When a motor's brake loses its current, six springs press this plate against a lining with 180 N, and when the coil is fed the plate is pulled back by 0.15 mm; the need is 10,000 a year. About the shaft's axis, the coil's yoke has an inner pole from 12 to 23 mm in diameter and an outer one from 34.8 to 47.9 mm, the springs stand on a 41 mm circle at 0, 60, 120° and so on, the lining covers 27 to 35 mm, and three fixed posts of 4.5 mm on the 41 mm circle, at 30, 150 and 270°, guide the plate and take its 1.25 N m. A 9.9 mm shaft turns through it, two 0.9 mm leads run past at 90° at a radius of 21.6 mm, and the housing round it has a bore of about 50 mm.

The plate closes the coil's magnetic path, so it is low-carbon steel, DC01, blanked from 4 mm strip and ground on both faces to 3.8 mm. With a stroke of only 0.15 mm, it has to be flat.

The thickness follows from the flux. At the edge of the inner pole the plate offers 2π x 11.5 x 3.8 = 275 mm², close to that pole's 302 mm².

The outside is 48 mm and covers the outer pole and the springs. The 12 mm bore clears the shaft by 1 mm.

The guide holes are 4.6 mm, 0.1 mm wider than the posts. Each post takes 1,250 / 20.5 / 3 = 20 N. Only 1.2 mm of metal remains outside the holes, which punching through 4 mm strip would bulge, so they are drilled.

A notch 5.2 mm wide, down to a radius of 19 mm, lets the leads pass and stays outside the lining.

The model, in CadQuery:

```python
"""Brake armature."""

import math
import cadquery as cq

BRAKE_D, BRAKE_BORE, BRAKE_PCD = 48, 12, 41
LEAD_SLOT_W, LEAD_NOTCH_R = 5.2, 19
SPACER_ANGLES = (30, 150, 270)
ARMATURE_T = 3.8
GUIDE_D, BLANK_R = 4.6, 1


def polar(radius, degrees):
    return radius * math.cos(math.radians(degrees)), radius * math.sin(math.radians(degrees))


def circle_of(pcd, angles):
    return [polar(pcd / 2, a) for a in angles]


def notched_disc(bore, thickness):
    """The plate, with a notch for the leads."""
    notch = (
        cq.Workplane("XY")
        .center(0, LEAD_NOTCH_R + LEAD_SLOT_W)
        .slot2D(2 * LEAD_SLOT_W, LEAD_SLOT_W, 90)
        .extrude(thickness)
    )
    return (
        cq.Workplane("XY")
        .circle(BRAKE_D / 2)
        .circle(bore / 2)
        .extrude(thickness)
        .cut(notch)
        .edges("|Z")
        .edges(">Y")
        .fillet(BLANK_R)
    )


armature = (
    notched_disc(BRAKE_BORE, ARMATURE_T)
    .faces(">Z")
    .workplane(origin=(0, 0, 0))
    .pushPoints(circle_of(BRAKE_PCD, SPACER_ANGLES))
    .hole(GUIDE_D)
)

result = armature
```
